- Gives a surface for the type and rating text on the side of a welding robot's motor cover.
- The cover's wall is cast, 4 mm thick and flat over 104 × 90 mm about the plate's centre.
- Four M3 threads in the wall, at 84 × 46 mm about that centre.
- The robot's arm sweeps past, 6.6 mm outside the wall at the lower threads. Plate and screw heads must stay clear of it.
- Spatter, grinding dust, wiping with solvent.
- 300 a year.

The plate carries no load and lies on a flat wall, so 1 mm is thick enough. A button-head M3 screw stands 1.65 mm high, so with a 1 mm plate the stack is 2.65 mm and about 4 mm stays free for the passing arm. A 3 mm plate would still clear it by about 2 mm, but would only add weight.

I take 5052 aluminium sheet, which does not rust where the paint is scratched, and laser-cut it. The plate is 96 × 58 mm, which puts each hole 6 mm from both edges and keeps it on the flat of the wall. The corners have a 3 mm radius and the edges are tumbled, so that a cleaning rag does not catch. The 3.4 mm holes leave some play for the four threads. Paint gives the ground for the text.

CAD program (OpenSCAD, mm):

```openscad
// Name plate.

$fn = 96;

NAME_PLATE = [96, 58, 1];
CORNER_R = 3;
CLEAR = 3.4;  // M3
HOLE_EDGE = 6;
eps = 0.01;

module outline() {
    offset(r = CORNER_R)
        square([NAME_PLATE[0] - 2 * CORNER_R, NAME_PLATE[1] - 2 * CORNER_R], center = true);
}

module name_plate_holes() {
    for (u = [HOLE_EDGE - NAME_PLATE[0] / 2, NAME_PLATE[0] / 2 - HOLE_EDGE],
         v = [HOLE_EDGE - NAME_PLATE[1] / 2, NAME_PLATE[1] / 2 - HOLE_EDGE])
        translate([u, v, -eps])
            cylinder(d = CLEAR, h = NAME_PLATE[2] + 2 * eps);
}

difference() {
    linear_extrude(NAME_PLATE[2])
        outline();
    name_plate_holes();
}
```
